Two of these, back to back, form the housing of an SC fibre adapter. Datum: the optical axis and the joint plane between the twins.

Requirements:
- Join to an identical part turned 180° about the vertical; carry 100 N of pull.
- Hold an insert: base 11.3 x 6.8 mm, flange 0.6 thick at the joint; its middle, 8.1 x 3.9, and a 4.7 tube reach forward. Two hooks, 5 high, reach 4.3 from the axis and swing out 0.7 at 7 from the joint.
- Plug passage 9.0 to 9.1 x 7.4 to 7.5, floor 1.1 to 1.5 from the joint; key slot on top 2 wide, 7.7 to 8.0 long.
- Seat a 0.2 steel U from below: 12.4 x 9.1 inside, side plates 5.8 high from 1.9 to 11.9, bridge from 4.9 to 8.9. Sprung tongues on its side plates catch the frame 3.1 from the joint.
- Frame: opening 13.2 x 9.8 at 1.5 from the joint, 13.0 x 9.6 at its front face, 13.2 from the joint. A stop must bear on its rear face, in a space 14.7 wide.
- Indoors to 70 °C, V-0, beige. 400,000 a year.

A port that must hold 0.1 mm on its passage calls for a stiff, stable plastic, so I choose PBT with 30% glass, V-0, injection moulded along the axis. Four corner lands, 9.05 x 7.45, have no draft; between them, floor and roof have 0.5 degree to free the core.

The insert drops into a seat 0.65 deep at the joint, and a 0.75 web holds its flange. Pockets cored from the same side give the hooks room. Side slides form the recess for the steel U, which leaves 0.75 of wall outside the pockets.

For twins to mate, one side of the joint face has a tongue and the other a rebate. A ridge 0.4 wide outside the tongue melts in ultrasonic welding. The pair's seam is about 16 mm², so 100 N gives 6 MPa. A collar 14.6 wide stops on the frame and offers the horn a ledge.

CAD program (FreeCAD, mm):

```python
"""Shell half. Origin: on the axis, in the weld face. Before welding, the right half of that face bears a ridge."""

from math import radians, tan

import FreeCAD as App
import Part
from FreeCAD import Vector

DRAFT = 0.5
CORNER_R, EDGE_R = 0.5, 0.2
SHELL_W, SHELL_H, SHELL_L = 12.8, 9.3, 13.7
MOUTH_W, MOUTH_L, PORT_W, PORT_H = 9.5, 3, 9.05, 7.45
GUIDE_W = 1  # the parallel corner lands of the passage
KEY_W = 2
KEY_L = 7.9
WEB_Y, WEB_GAP_H, WEB_HOLE_D = 1.4, 4.3, 5
POCKET_IN, POCKET_OUT, POCKET_H = 2.5, 5.45, 5.6
COLLAR_W, COLLAR_L = 14.6, 1.5  # the welding horn bears on its ledges
SEAT_L, SEAT_PLAY, SCAR_ROOM, SCAR_H = 0.65, 0.2, 0.1, 2
STEP_W, STEP_H, STEP_PLAY = 0.5, 0.6, 0.1
REBATE_W = STEP_W + STEP_PLAY
WELD_W, WELD_H, WELD_FLANK = 0.4, 0.3, 30  # flank in degrees
BASE_W = 11.3
BASE_H = 6.8
ARM_OUT = 4.05
CLIP_R = 0.8
CLIP_IN_W = 12.4
CLIP_IN_H = 9.1
PLATE_Y, PLATE_L, STRAP_L = 6.9, 10, 4
RECESS_PLAY, RECESS_H = 0.2, 6.6  # higher than the plate, so that the bowed clip snaps in


def lean(length):
    """What a drafted wall gains over a length."""
    return length * tan(radians(DRAFT))


def rounded_rect(width, height, radius, y=0):
    """A centred rectangle with rounded corners, across the axis at y."""
    u, v = width / 2 - radius, height / 2 - radius
    arcs = [
        Part.makeCircle(radius, Vector(cu, cv, 0), Vector(0, 0, 1), 90 * i, 90 * (i + 1))
        for i, (cu, cv) in enumerate([(u, v), (-u, v), (-u, -v), (u, -v)])
    ]
    edges = []
    for arc, following in zip(arcs, arcs[1:] + arcs[:1]):
        edges += [arc, Part.makeLine(arc.Vertexes[-1].Point, following.Vertexes[0].Point)]
    wire = Part.Wire(edges)
    wire.Placement = App.Placement(Vector(0, y, 0), App.Rotation(Vector(1, 0, 0), 90))
    return wire


def prism(outline, length):
    """An outline extruded along the axis; a negative length runs to the rear."""
    return Part.Face(outline).extrude(Vector(0, length, 0))


def drafted_bar(width, height, radius, y, length):
    """A rounded bar that runs from y to the rear and narrows with the draft."""
    loss = lean(length)
    front = rounded_rect(width, height, radius, y)
    rear = rounded_rect(width - 2 * loss, height - 2 * loss, radius - loss, y - length)
    return Part.makeLoft([front, rear], True, True)


def block(width, height, rear, front):
    """A box centred on the axis, between two values of y."""
    return Part.makeBox(width, front - rear, height, Vector(-width / 2, rear, -height / 2))


def frustum(rear_w, rear_h, rear, front_w, front_h, front):
    """A block whose section changes from rear to front."""
    return Part.makeWedge(
        -rear_w / 2, rear, -rear_h / 2, -front_h / 2, -front_w / 2,
        rear_w / 2, front, rear_h / 2, front_h / 2, front_w / 2,
    )


def right_of(x):
    """All that lies to the right of x near the weld face."""
    return Part.makeBox(SHELL_W, SHELL_W, SHELL_W, Vector(x, -SHELL_W / 2, -SHELL_W / 2))


def clip_recess():
    """What is taken from the shell's sides and bottom for the clip. All play lies to the front, so that the frame can't drag the clip's sprung tongues toward the collar."""
    middle = -PLATE_Y - RECESS_PLAY / 2
    plate = prism(rounded_rect(PLATE_L + RECESS_PLAY, RECESS_H, CORNER_R, SHELL_W), -2 * SHELL_W)
    plate = plate.rotated(Vector(0, 0, 0), Vector(0, 0, 1), 90).translated(Vector(0, middle, 0))
    strap_l = STRAP_L + RECESS_PLAY
    strap = Part.makeBox(2 * SHELL_W, strap_l, SHELL_H, Vector(-SHELL_W, middle - strap_l / 2, -SHELL_H))
    core = prism(rounded_rect(CLIP_IN_W, CLIP_IN_H, CLIP_R), -SHELL_L)
    return plate.fuse(strap).cut(core)


def hook_pockets():
    """Room for the two hooks to spring into; its walls stop them."""
    pocket = drafted_bar(POCKET_OUT - POCKET_IN, POCKET_H, EDGE_R, -SEAT_L, SHELL_L - MOUTH_L - SEAT_L)
    offset = Vector((POCKET_IN + POCKET_OUT) / 2, 0, 0)
    return pocket.translated(offset).fuse(pocket.translated(-offset))


def seat_outline(grow=0, y=0):
    """The seat of the inserts' bases, or a line that runs so far outside it."""
    return rounded_rect(BASE_W + SEAT_PLAY + 2 * grow, BASE_H + SEAT_PLAY + 2 * grow, CORNER_R + grow, y)


def weld_ridge():
    """The energy director, outside the tongue."""
    flank = WELD_H * tan(radians(WELD_FLANK))
    outer_w = REBATE_W + WELD_W
    outer = Part.makeLoft([seat_outline(outer_w), seat_outline(outer_w - flank, WELD_H)], True, True)
    inner = Part.makeLoft([seat_outline(REBATE_W), seat_outline(REBATE_W + flank, WELD_H)], True, True)
    return outer.cut(inner).common(right_of(STEP_PLAY))


welded = True  # the part as it sits in the finished adapter; set False for the mould, which must form the ridge

gain = 2 * lean(SHELL_L - COLLAR_L)
mouth_h = PORT_H + 2 * lean(SHELL_L - WEB_Y)

collar = prism(rounded_rect(COLLAR_W, SHELL_H + gain, CORNER_R), -COLLAR_L)
body = drafted_bar(SHELL_W + gain, SHELL_H + gain, CORNER_R, -COLLAR_L, SHELL_L - COLLAR_L)
rear_face = min(body.Faces, key=lambda face: face.CenterOfMass.y)
body = body.makeFillet(EDGE_R, rear_face.Edges)
shell = collar.fuse(body)

# The tongue on the right enters the twin's rebate on the left: it locates, and keeps the melt from the seat
tongue = prism(seat_outline(STEP_W), STEP_H).common(right_of(STEP_PLAY))
shell = shell.fuse(tongue)
rebate = prism(seat_outline(REBATE_W), -SEAT_L).cut(right_of(0))
shell = shell.cut(rebate)
if not welded:
    shell = shell.fuse(weld_ridge())

# Seat, a little deeper than the flange so that the weld closes first, with relief for the insert's gate scar
shell = shell.cut(prism(seat_outline(y=SEAT_L), -2 * SEAT_L))
shell = shell.cut(block(BASE_W + SEAT_PLAY + 2 * SCAR_ROOM, SCAR_H, -SEAT_L, SEAT_L))

# Plug passage: a funnel, then four parallel corners that guide the plug's grip
funnel = frustum(MOUTH_W, mouth_h, -SHELL_L, PORT_W, PORT_H, MOUTH_L - SHELL_L)
shell = shell.cut(funnel)
shell = shell.cut(block(PORT_W, PORT_H, -WEB_Y - SHELL_L, -WEB_Y))

# Between the corners, floor and roof have draft, which makes the mouth 0.2 higher
floor_w = PORT_W - 2 * GUIDE_W
shell = shell.cut(
    frustum(floor_w, mouth_h, -SHELL_L, floor_w - 2 * lean(SHELL_L - WEB_Y), PORT_H, -WEB_Y)
)

# The insert reaches through the web that holds its base back
shell = shell.cut(block(2 * ARM_OUT, WEB_GAP_H, -WEB_Y, 0))
shell = shell.cut(Part.makeCylinder(WEB_HOLE_D / 2, WEB_Y, Vector(0, 0, 0), Vector(0, -1, 0)))
shell = shell.cut(hook_pockets())

# Key slot
half = KEY_W / 2
end = KEY_L - half - SHELL_L
sides = Part.makePolygon([
    Vector(-half, end, 0),
    Vector(-half - lean(KEY_L), -SHELL_L, 0),
    Vector(half + lean(KEY_L), -SHELL_L, 0),
    Vector(half, end, 0),
])
round_end = Part.Arc(Vector(half, end, 0), Vector(0, end + half, 0), Vector(-half, end, 0)).toShape()
key_slot = Part.Face(Part.Wire(sides.Edges + [round_end])).extrude(Vector(0, 0, SHELL_H))
shell = shell.cut(key_slot)
shell = shell.cut(clip_recess())

result = shell.removeSplitter()
Part.show(result)
```
